The tail of a crane's outermost boom section needs an end wall that keeps the folded shell in shape. The shell is 4 mm plate and 156 mm wide outside. Measured down from its top face, the sides end at 237 mm, and two 20° slopes meet in a keel at 265 mm; its bends have a 12 mm outer radius. Two 12 mm hoses pass through the wall 62 mm below the top, 15 mm either side of the middle. They lead to a valve just inside, which is 60 mm wide and lies from 34 to 106 mm below the top. Fitters must reach the hose unions. Other plates carry the boom's main loads. One per crane, 200 a year.

The wall only has to hold the shell's shape, so 4 mm S355, the same thickness as the shell, is enough and welds evenly to it. It lies against the shell's end, and its edge stays 1 mm inside the outer surface at the sides and slopes. That leaves a small ledge for the weld. The corners follow the bends with 11 mm radii.

Two holes would pass the hoses but would shut the unions in. I cut one window, 100 × 70 mm with 20 mm corners, from 22 to 92 mm below the top. It lies in front of most of the valve and leaves room for a spanner beside it. The plate below stays whole but for a drain, where the slopes need support. A raised boom slopes down to this end, and without a drain, rain that gets in would stand up to 169 mm high against the plate, from the keel to the window's lower edge. A 15 mm hole on the middle line, 252 mm below the top, lets it out; its lower edge lies 0.7 mm above the inside of the keel. Laser cutting makes outline, window and drain in one go.

The model, in FreeCAD:

```python
"""Base bulkhead. y points up, with the shell's top face at y = 297; x = 0 is the middle."""

import math
import FreeCAD as App
import Part
from FreeCAD import Vector

BOOM_T = 4
BOOM_BEND = 8
KEEL_ANGLE = 20
HALF, TOP, KEEL = (78, 69, 60, 51), (297, 275, 253, 231), (32, 45, 58, 71)
BULKHEAD_T = (4, 15, 10, 10)
TELE_PIN = (-45, 175)


def tan(angle):
    return math.tan(math.radians(angle))


def upright_edges(shape):
    return [e for e in shape.Edges if abs(e.Vertexes[0].Z - e.Vertexes[-1].Z) > 1]


def window(w, h, r, t, place):
    box = Part.makeBox(w, h, t, Vector(place[0] - w / 2, place[1] - h / 2, 0))
    return box.makeFillet(r, upright_edges(box))


def shell_corners(k, grow=0):
    half, keel = HALF[k] + grow, KEEL[k] - grow / math.cos(math.radians(KEEL_ANGLE))
    shoulder = keel + half * tan(KEEL_ANGLE)
    return [(-half, TOP[k]), (-half, shoulder), (0, keel), (half, shoulder), (half, TOP[k])]


k = 0

corners = [Vector(x, y, 0) for x, y in shell_corners(k, -1)]
outline = Part.Face(Part.makePolygon(corners + corners[:1]))
plate = outline.extrude(Vector(0, 0, BULKHEAD_T[k]))
bends = [e for e in upright_edges(plate) if e.CenterOfMass.y < TOP[k] - 1]
plate = plate.makeFillet(BOOM_BEND + BOOM_T - 1, bends)

plate = plate.cut(window(100, 70, 20, BULKHEAD_T[k], (0, TELE_PIN[1] + 65)))  # way for the hoses
plate = plate.cut(Part.makeCylinder(15 / 2, BULKHEAD_T[k], Vector(0, KEEL[k] + 13, 0)))  # drain, just above the inside of the keel

result = plate
Part.show(result)
```
